A gripper for two sacks has plates hanging from a pair of long beams, and the jaws swing on shafts in those plates. The two inner plates stand face to face, 546 apart. On their own they would rock along the gripper, so we want a strut between them on each side.

Heights are measured down from the long beams' undersides. Each plate is 20 thick and has two 9 mm holes for every strut, 20 and 60 down and 95 from the gripper's middle. Directly above lies a long beam, so the strut can't rise past 0.

When the arm swings, each sack pushes its plates endwise with up to 440 N, at the jaw shafts, 123 down. Dust, knocks, no paint. With two struts per gripper that makes 240 a year.

To stop a plate rocking, the strut needs height where it meets the plate. I take T-slot profile in 6063-T6, 40 wide and 80 high, stood on edge, and saw it to 546.

Two M8 threads, 20 deep, are tapped into each end at the plate's hole positions, 40 apart. They lie in the solid parts of the section, with at least 5 mm of metal to the slots round them. The strut's top then lies level with the beams' undersides.

One sack's 440 N at 123 mm is a moment of 54 N m. Even if one strut took it all over the 40 mm between its screws, that is 1.4 kN, which M8 threads in aluminium hold easily. No other machining is needed.

The part in CadQuery (millimetres):

```python
"""Tie beam. x runs along it and z up, from its middle, which lies 40 below the long beams' undersides."""

import cadquery as cq

BREAK = 0.5
PITCH = {3: 0.5, 4: 0.7, 5: 0.8, 6: 1, 8: 1.25, 10: 1.5, 12: 1.75, 16: 2, 20: 2.5, 24: 2}  # M24 has the fine pitch
TIE = (40, 80)
SLOT, SLOT_LIP, SLOT_WIDE, SLOT_DEEP = 8.2, 4, 16, 11
PROFILE_CORNER = 1
STATION = 485
HANGER_X = 202
PLATE_T = 20

TIE_LONG = 2 * (STATION - HANGER_X) - PLATE_T
TIE_SCREWS = [(0, -TIE[1] / 4), (0, TIE[1] / 4)]


def t_slot(top):
    """A T-slot along the whole beam, open toward +y at y = top."""
    lip, room = SLOT / 2, SLOT_WIDE / 2
    half = [(top, -lip - BREAK), (top - BREAK, -lip), (top - SLOT_LIP, -lip), (top - SLOT_LIP, -room), (top - SLOT_DEEP + 2, -room), (top - SLOT_DEEP, -room + 3)]
    run = half + [(x, -y) for x, y in half[::-1]]
    return cq.Workplane("YZ").polyline(run).close().extrude(TIE_LONG / 2, both=True)


def tapped(body, side, at, d, depth):
    """Cuts blind threaded holes and their core holes into one end of the beam."""
    end = cq.Workplane("YZ", origin=(side * TIE_LONG / 2, 0, 0)).pushPoints(at)
    thread = end.circle(d / 2).extrude(-side * depth)
    core = end.circle((d - PITCH[d]) / 2).extrude(-side * (depth + 3 * PITCH[d]))
    return body.cut(thread).cut(core)


# The die breaks the four corners and the lips of the slots.
result = (
    cq.Workplane("XY")
    .box(TIE_LONG, *TIE)
    .edges("|X")
    .chamfer(PROFILE_CORNER)
    .cut(cq.Workplane("XY").box(TIE_LONG, 32, 16))
)

side_slot = t_slot(TIE[0] / 2)
end_slot = t_slot(TIE[1] / 2)
for turn in (0, 180):
    for shift in (-TIE[1] / 4, TIE[1] / 4):
        result = result.cut(side_slot.rotate((0, 0, 0), (1, 0, 0), turn).translate((0, 0, shift)))
    result = result.cut(end_slot.rotate((0, 0, 0), (1, 0, 0), turn + 90))

for side in (-1, 1):
    result = tapped(result, side, TIE_SCREWS, 8, 20)
```
